This is what the dentist holds on our air polisher, often in wet gloves. It is autoclaved at 135 °C after every patient.

z runs forward from the shell's rear end. A latch collar, 16.2 mm across, ends at z −0.2 and the gap must stay. The core comes in from the rear as one unit:

- A socket with a knurled flange, 14.08 mm across, from z 0 to 4. It must stop there, against up to 1 kN of assembly force.
- A nose, 9.15 mm across, from z 35.5 forward. Its 11 mm flange has its front face at z 44, and is drawn forward against you.
- Two thin lines between them, within 4 mm of the axis.

A ring, 11.3 mm across, bears on your front end at z 52.5. Stay within 18 mm diameter and keep it light. It must take 100 N sideways at the middle. 3,000 a year.

Stainless 304 stands daily steam and cleaning, where an anodised surface would suffer. The shell is turned and reamed, the flutes are milled, and it is tumbled and passivated.

Every bore narrows towards the front, because the core enters from behind. The 14 mm rear bore grips the knurl by 0.08 mm and ends at z 4 on a shoulder. That leaves about 17 mm² under the flange's chamfered end, so 1 kN gives 60 MPa and the gap to the collar stays. At z 44 the bore steps from 11.2 to 9.2 mm, which stops the nose's flange.

Between the two the shell is hollowed to 13 and then 11.2 mm to save weight. The thinnest wall is 0.8 mm, at the waist.

Outside it starts at 16.2 mm, flush with the collar, narrows to a 12.8 mm waist for the fingers and ends at 11.8 mm. Ten long flutes ahead of the waist, about 0.5 mm deep in their middle, give wet gloves a hold.

The part in FreeCAD (millimetres):

```python
"""Grip shell."""

import math

import FreeCAD as App
import Part
from FreeCAD import Vector

BRANCH_BORE = 9.2
SOCKET_IN = 4
GRIP_L = 52.5
GRIP_D = 16.2
WAIST_D = 12.8
WAIST = 26
GRIP_END_D = 11.8
GRIP_STRAIGHT, GRIP_REAR_R, WAIST_R, GRIP_FRONT_R = 8, 87, 13, 90
GRIP_FLUTES, GRIP_FLUTE_D, GRIP_FLUTE_FROM, GRIP_FLUTE_TO = 10, 5, (13.5, 32), (12.7, 49)  # the ends of each flute's floor
SOCKET_FLANGE = 14
GRIP_BORES = (13, 19), (11.2, 44)  # the shell is hollowed in steps (diameter, to z)

AXIS = Vector(0, 0, 1)


def radius_arc(a, b, radius):
    """The short arc from a up to b in the XZ plane, bulging outwards, or inwards if radius is negative."""
    chord = b - a
    sag = abs(radius) - math.sqrt(radius**2 - (chord.Length / 2) ** 2)
    outwards = Vector(chord.z, 0, -chord.x).normalize()
    middle = (a + b) * 0.5 + outwards * math.copysign(sag, radius)
    return Part.Arc(a, middle, b).toShape()


bottom = Vector(0, 0, 0)
rear = Vector(GRIP_D / 2, 0, 0)
straight_end = Vector(GRIP_D / 2, 0, GRIP_STRAIGHT)
waist_rear = Vector((WAIST_D + 0.4) / 2, 0, WAIST - 2)
waist_front = Vector((WAIST_D + 0.2) / 2, 0, WAIST + 2)
front = Vector(GRIP_END_D / 2, 0, GRIP_L)
top = Vector(0, 0, GRIP_L)

profile = Part.Wire([
    Part.LineSegment(bottom, rear).toShape(),
    Part.LineSegment(rear, straight_end).toShape(),
    radius_arc(straight_end, waist_rear, GRIP_REAR_R),
    radius_arc(waist_rear, waist_front, -WAIST_R),
    radius_arc(waist_front, front, GRIP_FRONT_R),
    Part.LineSegment(front, top).toShape(),
    Part.LineSegment(top, bottom).toShape(),
])
grip = Part.Face(profile).revolve(bottom, AXIS, 360)

(REAR_D, REAR_TO), (MIDDLE_D, MIDDLE_TO) = GRIP_BORES
GRIP_BORE = [(SOCKET_FLANGE, 0), (SOCKET_FLANGE, SOCKET_IN), (REAR_D, SOCKET_IN), (REAR_D, REAR_TO), (MIDDLE_D, REAR_TO + 3),
             (MIDDLE_D, MIDDLE_TO), (BRANCH_BORE, MIDDLE_TO), (BRANCH_BORE, GRIP_L)]
bore_profile = Part.makePolygon([bottom, *(Vector(d / 2, 0, z) for d, z in GRIP_BORE), top, bottom])
bore = Part.Face(bore_profile).revolve(bottom, AXIS, 360)

start, end = (Vector((d + GRIP_FLUTE_D) / 2, 0, z) for d, z in (GRIP_FLUTE_FROM, GRIP_FLUTE_TO))
along = (end - start).normalize()
flute = Part.makeCylinder(GRIP_FLUTE_D / 2, (end - start).Length + 4, start - along * 2, along)

shell = grip.cut(bore)
for i in range(GRIP_FLUTES):
    shell = shell.cut(flute.rotated(bottom, AXIS, i * 360 / GRIP_FLUTES))

result = shell
Part.show(result)
```
